An air slide ends each stroke against a stop screw, and this piece makes the contact soft.

Datum: the flat nose of the screw, 12 mm across. In it is a hole 7 mm wide for the first 2 mm, then 8.2 mm wide down to 4.5 mm. The other side is a steel cup with a pocket 12.6 mm across and 10.7 mm deep. Contact must begin when the nose is 1.3 mm from the cup's face. After 2.4 mm more, steel meets steel.

Within that 2.4 mm it must absorb 3 J, motion and air thrust together, at no more than about 2.5 kN. It may not jam in the pocket. It must stay on the screw when the table leaves, and be replaceable by hand.

Grease, -20 to 60 °C, three-shift running. One per end: 3,000 a year.

For a spring of even rate, 3 J in 2.4 mm means about 1,050 N/mm and 2.5 kN at the end. The pocket's depth and the 1.3 mm gap fix the length at 12 mm. TPU of 60 Shore D, at about 150 MPa, then needs 1,050 x 12 / 150 = 84 mm².

A head 11 mm across with a 3 mm hole gives that on average, after draft. Pressed by 2.4 mm it bulges to about 12 mm, so it stays free in the 12.6 mm pocket. The hole also keeps the moulded wall to 4 mm.

A 7 mm stem with a 7.6 mm barb snaps into the screw's undercut and pulls out again by hand. The mould parts at the shoulder and is gated into the side of the head, so the contact face stays clean.

The stiffness of TPU changes with temperature, so the 3 J must be tested at both limits.

CAD program (CadQuery, mm):

```python
"""Buffer. Origin: the shoulder on the stop's nose; the stem points to +z."""

import math
import cadquery as cq

LEAD = 0.3  # chamfer at the head's free end; also sizes the barb and the stem's tip
BUFFER_D = 11
BUFFER_L, BUFFER_LAND, BUFFER_HOLE = 12, 2.5, 3
STEM_D, STEM_L, BARB_D, BARB_Z = 7, 4.5, 7.6, 2  # barbed stem, which bears on the floor of the screw's hole
DRAFT = 0.5


def barbed_stem(way):
    """The (radius, z) side of a stem from its root to its tip, along way (+1 or -1 in z)."""
    return [(d / 2, way * z) for d, z in ((STEM_D, 0), (STEM_D, BARB_Z), (BARB_D, BARB_Z + LEAD), (BARB_D, BARB_Z + 2 * LEAD), (STEM_D - 2 * LEAD, STEM_L))]


r, hole, lean = BUFFER_D / 2, BUFFER_HOLE / 2, BUFFER_L * math.tan(math.radians(2 * DRAFT))
buffer = (
    cq.Workplane("XZ")
    .polyline([
        (hole + lean, -BUFFER_L),
        (r - lean - LEAD, -BUFFER_L),
        (r - lean, LEAD - BUFFER_L),
        (r, -BUFFER_LAND),
        (r, 0),
        *barbed_stem(1),
        (hole + lean, STEM_L),
        (hole, 0),
    ])
    .close()
    .revolve(360, (0, 0, 0), (0, 1, 0))
)

result = buffer
```
